Design the pinion for a small brushed motor that gives 6.5 mN m at stall and runs free at 17,000 rpm. Heights are from the motor's mounting face.

The shaft is 1.5 mm and ends at 4.9. Its last 2.1 mm carry a straight knurl, 1.59 across. The pinion is pressed on before the motor goes into its housing, so it must pass through a 4.98 hole. It drives a brass wheel of 50 teeth, module 0.3, shift -0.3, its teeth thinned by 0.04 for backlash, which lies from 3.5 to 4.5 at a centre distance of 9.0 and can rise 0.1 or sink 0.05. The ratio is 5:1. A fixed ceiling stands at 5.3.

The teeth run in grease. One pinion goes into each servo, and we make 500,000 servos a year.

The ratio sets 10 teeth. So few would be badly undercut, so they are shifted out by 0.35. The pinion is then 3.8 across and passes the 4.98 hole easily.

The load is small: 6.5 mN m at a radius of 1.5 is 4.3 N, or about 48 MPa over the wheel's 1.0 mm face. Brass is enough, and it needs no hardening. I turn it from C360 bar and hob it.

Holding on the shaft matters more than tooth strength. The bore is 1.5 against a knurl of 1.59, and the pinion is 2.1 long, so it grips the whole knurl. The same length covers the wheel's face wherever it floats. About 0.48 of brass remains between bore and tooth root. A 0.1 chamfer at one end of the bore starts it on the shaft.

The part in FreeCAD (millimetres):

```python
"""Motor pinion, from its lower end, which lies 2.8 above the motor's mounting face."""

import FreeCAD as App
import Part
from FreeCAD import Vector
from math import acos, cos, pi, radians, sin, tan

PRESSURE_ANGLE = 20
MOTOR_PINION = (10, 0.3, 0.35, 0.01)  # count, module, shift, backlash
BORE_CHAMFER = 0.1  # at the lower mouth of the bore, which goes onto the shaft first
MOTOR_PINION_WIDE = 2.1
MOTOR_SHAFT = 1.5


def tip_diameter(teeth):
    count, module, shift, backlash = teeth
    return module * (count + 2 + 2 * shift)


def tooth_outline(teeth):
    """Involute teeth, the first centred on +X."""
    count, module, shift, backlash = teeth
    pressure = radians(PRESSURE_ANGLE)
    pitch = module * count / 2
    base, tip = pitch * cos(pressure), tip_diameter(teeth) / 2
    root = tip - 2.25 * module
    thick = module * (pi / 2 + 2 * shift * tan(pressure)) - backlash
    start = max(base, root)

    def polar(r, angle):
        return Vector(r * cos(angle), r * sin(angle), 0)

    def flank(r, side, middle):
        roll = acos(min(base / r, 1))
        angle = middle + side * (thick / (2 * pitch) + tan(pressure) - pressure - tan(roll) + roll)
        return polar(r, angle)

    def involute(points):
        curve = Part.BSplineCurve()
        curve.interpolate(points)
        return curve.toShape()

    radii = [start + (tip - start) * k / 4 for k in range(5)]
    step = 2 * pi / count
    edges = []
    for middle in (k * step for k in range(count)):
        if root < base:
            edges.append(Part.LineSegment(flank(root, -1, middle), flank(base, -1, middle)).toShape())
        edges.append(involute([flank(r, -1, middle) for r in radii]))
        edges.append(Part.Arc(flank(tip, -1, middle), polar(tip, middle), flank(tip, 1, middle)).toShape())
        edges.append(involute([flank(r, 1, middle) for r in reversed(radii)]))
        if root < base:
            edges.append(Part.LineSegment(flank(base, 1, middle), flank(root, 1, middle)).toShape())
        edges.append(
            Part.Arc(
                flank(root, 1, middle),
                polar(root, middle + step / 2),
                flank(root, -1, middle + step),
            ).toShape()
        )
    return Part.Face(Part.Wire(edges))


def plain_wheel(teeth, wide, bore):
    wheel = tooth_outline(teeth).extrude(Vector(0, 0, wide))
    return wheel.cut(Part.makeCylinder(bore / 2, wide + 2, Vector(0, 0, -1)))


pinion = plain_wheel(MOTOR_PINION, MOTOR_PINION_WIDE, MOTOR_SHAFT)
pinion = pinion.cut(Part.makeCone(MOTOR_SHAFT / 2 + BORE_CHAMFER, MOTOR_SHAFT / 2, BORE_CHAMFER))

result = pinion
Part.show(result)
```
